Design the piece that holds a capacitor canister above a vacuum pump's cover. The datum is the bolt's axis where it meets the seat, a level, round steel face 21 mm across. An M8 bolt comes from above, with a serrated washer, 15 mm across and 0.8 mm thick, and a head 5.3 mm high. It is turned with an open spanner after the canister is fitted.

The canister is 50 mm across and lies level, its axis 40 mm above the seat. Its flat end is 30 mm behind the bolt, and its body reaches forward over the bolt. An M8 stud stands 9 mm out of that end, on the axis, and takes a second such washer and a 4 mm nut.

The canister weighs about 0.25 kg, centred 65 mm ahead of its end. The seat may reach about 120 °C (estimated), and the capacitor should get little of that heat. Indoor use, 4,000 a year.

Seat and stud face are square to each other, so one strip with one bend joins them. It is laser cut from 3 mm S355, bent and painted. The foot runs under the canister to the bolt, and the upright stands behind the canister's end.

The stud allows 9 − 0.8 − 4 = 4.2 mm of thickness. At 3 mm the nut is fully engaged with 1.2 mm to spare. The weight bends the upright by 2.5 N × 66 mm = 165 N·mm. On the 16.5 × 3 mm left beside the stud's hole that is about 7 MPa, so strength is no concern. Steel also carries about a third as much heat to the capacitor as an aluminium strip of the same size.

The width of 25 mm gives the 15 mm washers a full seat. Both holes are 8.5 mm and lie over 20 mm from the bend, so bending does not pull them out of round. The inside radius is 4 mm. Between bolt head and canister 5.9 mm stays free, which lets the spanner in.

CAD program (FreeCAD, mm):

```python
"""Bracket."""

import math

import FreeCAD as App
import Part
from FreeCAD import Vector

FLANGE_X = 70
FLANGE_T = 24
CAN_X = 52
CAN_Z = 249.5
BRACKET_Z, BRACKET_T, BRACKET_W, BRACKET_TOE, BRACKET_EAR, BRACKET_BEND, STUD_HOLE = 209.5, 3, 25, 11.5, 16, 4, 8.5
SPACER_X = FLANGE_X + FLANGE_T / 2

back, height = CAN_X - BRACKET_T - SPACER_X, CAN_Z - BRACKET_Z
top = height + BRACKET_EAR
outer = BRACKET_BEND + BRACKET_T
side = -BRACKET_W / 2

# both bend arcs share one centre
centre = Vector(back + outer, side, outer)
diagonal = Vector(-math.sqrt(0.5), 0, -math.sqrt(0.5))

outer_top = Vector(back, side, outer)
outer_toe = Vector(back + outer, side, 0)
inner_top = Vector(back + BRACKET_T, side, outer)
inner_toe = Vector(back + outer, side, BRACKET_T)

section = Part.Wire([
    Part.Arc(outer_top, centre + diagonal * outer, outer_toe).toShape(),
    *Part.makePolygon([
        outer_toe,
        Vector(BRACKET_TOE, side, 0),
        Vector(BRACKET_TOE, side, BRACKET_T),
        inner_toe,
    ]).Edges,
    Part.Arc(inner_toe, centre + diagonal * BRACKET_BEND, inner_top).toShape(),
    *Part.makePolygon([
        inner_top,
        Vector(back + BRACKET_T, side, top),
        Vector(back, side, top),
        outer_top,
    ]).Edges,
])
bracket = Part.Face(section).extrude(Vector(0, BRACKET_W, 0))

bracket = bracket.cut(Part.makeCylinder(STUD_HOLE / 2, BRACKET_T))
# the capacitor's stud
bracket = bracket.cut(Part.makeCylinder(STUD_HOLE / 2, BRACKET_T, Vector(back, 0, height), Vector(1, 0, 0)))

result = bracket
Part.show(result)
```
